A rotary indexing table turns its plate around a post that stands still. The post carries sensors and handling units, and their cables run down inside it.

Heights are from the machine bed:
- Customers' clamp blocks fit 35 h7. They need this diameter from the plate's top, at 65 mm, to at least 295 mm.
- Clear passage of 18 mm from end to end.
- Seat: a fixed hub with a 26 mm bore from 7.5 to 61.5 mm. Its flat top rim bears between 27 and 30.6 mm diameter. A slot in the rim, 3.05 mm wide and 4.8 deep, sets the angle.
- Under the hub there is a space 48 mm across, narrowed to 42 mm in its top 0.5 mm. Nothing may reach below the bed face.
- The plate's opening is 50 mm across and must turn freely.
- 50 N sideways at the top may bend the post by 0.05 mm; hub and joint need the rest of the 0.1 mm allowed.

It is fixed and freed from below with hand tools, and lifts out upward. Indoors, dust and swarf. 300 a year.

Stiffness is no problem at 35 mm. With a 20 mm bore the section has 65,800 mm⁴, and 50 N on 263.5 mm bends it by 50 x 263.5³ / (3 x 210,000 x 65,800) = 0.02 mm. The bore leaves 2 mm over the passage asked for.

I turn the column from thick C45 tube between centres, grind it to 35 h7 and blacken it. It ends at 325 mm, 260 above the plate.

The foot is 25.97 mm across, so it slides into the hub by hand. The shoulder above it sits on the hub's rim and squares the column. An M25 x 1.5 thread below takes a slotted nut 7 mm thick, which ends with the column 0.5 mm above the bed.

The side load makes 13.2 Nm at the shoulder. On the rim's 15.3 mm radius the nut must pull with at least 0.9 kN to stop it tipping. The thread relief, 22.9 mm outside, has 98 mm² and sees 9 N/mm² from that.

A hole through one wall, 3 mm below the shoulder, holds a 3 mm pin for the hub's slot.

The part in FreeCAD (millimetres):

```python
"""Column."""

import FreeCAD as App
import Part
from FreeCAD import Vector

FIT = 0.03  # off the shaft of a close fit
BACK = Vector(0, 1, 0)

HUB_TOP = 61.5
FOOT_D = 26
COLUMN_D, COLUMN_BORE, COLUMN_TOP = 35, 20, 325
FOOT_Z = 0.5
FOOT_THREAD = 25
FOOT_FIT = 11
KEY_D = 3
KEY_Z = HUB_TOP - 3

# Section (d, z), up the outside and down the bore
COLUMN_OUT = [
    (FOOT_THREAD - 2 * 0.7, FOOT_Z),
    (FOOT_THREAD, FOOT_Z + 0.7),
    (FOOT_THREAD, FOOT_FIT - 3),
    (FOOT_THREAD - 2.1, FOOT_FIT - 3),
    (FOOT_THREAD - 2.1, FOOT_FIT),
    (FOOT_D - FIT - 2 * 0.2, FOOT_FIT),
    (FOOT_D - FIT, FOOT_FIT + 0.2),
    (FOOT_D - FIT, HUB_TOP),
    (COLUMN_D - 2 * 0.5, HUB_TOP),
    (COLUMN_D, HUB_TOP + 0.5),
    (COLUMN_D, COLUMN_TOP - 0.8),
    (COLUMN_D - 2 * 0.8, COLUMN_TOP),
]
COLUMN_IN = [
    (COLUMN_BORE + 2 * 0.5, COLUMN_TOP),
    (COLUMN_BORE, COLUMN_TOP - 0.5),
    (COLUMN_BORE, FOOT_Z + 0.5),
    (COLUMN_BORE + 2 * 0.5, FOOT_Z),
]

points = [Vector(d / 2, 0, z) for d, z in COLUMN_OUT + COLUMN_IN]
section = Part.Face(Part.makePolygon(points + points[:1]))
column = section.revolve(Vector(0, 0, 0), Vector(0, 0, 1), 360)

key_hole = Part.makeCylinder((KEY_D - 0.02) / 2, FOOT_D, Vector(0, 0, KEY_Z), BACK)

result = column.cut(key_hole)
Part.show(result)
```
